To lock a drone's folding arm straight, a hand-turned piece must bridge its hinge and slide 57 mm outward along the arm to free it. From the hinge axis, outward positive, the root has a 36 mm collar whose face is at -32 mm; both halves of the hinge are 32.04 mm round from there on, an O-ring at 21.5 mm stands out to 32.5 mm, a relief 29.8 mm round runs from 25 to 28 mm and a male M32 × 1.5 thread from 28 to 38 mm, and a painted 30 mm tube follows. A 95 N thrust 472 mm out bends the joint with 45 N m, no play may remain, the O-ring is ridden over at every locking, and 900 are needed a year.

A plain tube over the hinge carries bending best, so this is a 70 mm sleeve, turned and threaded from 6061-T6 tube in one chucking. It is 36 mm outside, level with the collar, and 32.12 mm inside, 0.08 mm over the hinge. The section modulus is 1,680 mm³, so 45 N m gives 27 MPa against a yield of 240.

The last 10 mm are threaded M32 × 1.5. Screwing up presses the plain end against the collar and takes out the play.

That plain end also has to pass the O-ring. A lead-in 2 mm long at 15 degrees opens the mouth to 33.2 mm, wider than the ring's 32.5, so the ring is squeezed in gradually and not cut. Once home, the bore squeezes it by 0.19 mm, and the drag keeps the thread from shaking loose. The threaded mouth is countersunk to 32.8 mm, so no feather edge scrapes the painted tube.

The model, in CadQuery:

```python
"""Lock sleeve. Its plain end rides onto the O-ring each time the arm is locked. Tumbling rounds the lead-in's edges"""

import math
import cadquery as cq

SLEEVE_D, SLEEVE_X = 36, (-32, 38)
LOCK_D = 32
LOCK_L = 10
LOCK_SINK = 0.4  # the sleeve's thread is countersunk this far past its root
SLEEVE_BORE = 32.12
LEAD_IN_L, LEAD_IN_ANGLE = 2, 15  # in the sleeve's mouth, for that ring, to ISO 3601-2


def tan(angle):
    return math.tan(math.radians(angle))


r, inside, (start, end) = SLEEVE_D / 2, SLEEVE_BORE / 2, SLEEVE_X
mouth = inside + LEAD_IN_L * tan(LEAD_IN_ANGLE)
sleeve = (
    cq.Workplane("XY")
    .polyline([
        (start, mouth),
        (start, r - 0.4),
        (start + 0.4, r),
        (end - 1, r),
        (end, r - 1),
        (end, LOCK_D / 2 + LOCK_SINK),
        (end - LOCK_SINK, LOCK_D / 2),
        (end - LOCK_L, LOCK_D / 2),
        (end - LOCK_L, inside),
        (start + LEAD_IN_L, inside),
    ])
    .close()
    .revolve(360, (0, 0, 0), (1, 0, 0))
)

result = sleeve
```
